In each elbow and wrist of our wafer robots, two 6804 bearings sit on a 20 mm journal. Play there shows at the hand, so the pair must run with a preload of 200 N. This part sets it: it stands between the inner rings while a nut clamps them together.

The hub holds the outer rings 8.5 mm apart. The inner rings have to end up closer than that by 0.085 to 0.126 mm; the amount differs from joint to joint with the bearings and the hub. It can be measured on each joint, by loading the bearings with a 200 N weight, and must then be met within 0.003 mm.

The inner rings are 23.8 mm across outside, and the outer rings start at 24.3 mm. The bearings are greased. There are four joints in a machine, 80 a year.

Only the length of this ring is critical, and no drawing can fix it: 0.04 mm of scatter between joints is more than ten times the 0.003 mm allowed. So each ring is matched to its own joint.

It is turned from 303 stainless tube and faced 0.08 mm long at each end. From a nominal 8.4 mm that makes 8.56 mm, which leaves stock even for the longest gap of 8.415 mm. Both ends are then lapped to the measured length. Lapping makes each end flat, but not of itself parallel to the other. So the length is measured at four places round the ring, and all must be within the 0.003 mm; then the nut doesn't tilt the inner rings.

The bore of 20.1 mm slides over the journal without centring on it. The outside is 23.4 mm: it backs nearly the whole face of the inner rings, and stays 0.45 mm a side inside the outer rings, which turn against it.

The part in build123d (millimetres):

```python
"""Arm bearing spacer at its nominal length. The turned ring is 0.08 longer at each end, for lapping."""

from build123d import *

ARM_BEARING = (20, 32, 7)
JOURNAL = ARM_BEARING[0]
HUB_Z = 14.5
UPPER_BEARING_Z = 30
PRELOAD = 0.1
ARM_SPACER_L = UPPER_BEARING_Z - HUB_Z - ARM_BEARING[2] - PRELOAD
CUT, MIDDLE = Mode.SUBTRACT, [(0, 0)]
XY = Plane.XY


def boss(d, z0, z1, at=MIDDLE, on=XY, mode=Mode.ADD):
    with BuildSketch(on.offset(z0)) as sketch:
        with Locations(*at):
            Circle(d / 2)
    extrude(sketch.sketch, amount=z1 - z0, dir=on.z_dir, mode=mode)


def holes(d, z0, z1, at=MIDDLE, on=XY):
    boss(d, z0, z1, at, on, CUT)


stock = 0

with BuildPart() as part:
    boss(JOURNAL + 3.4, -stock, ARM_SPACER_L + stock)
    holes(JOURNAL + 0.1, -stock, ARM_SPACER_L + stock)

result = part.part
```
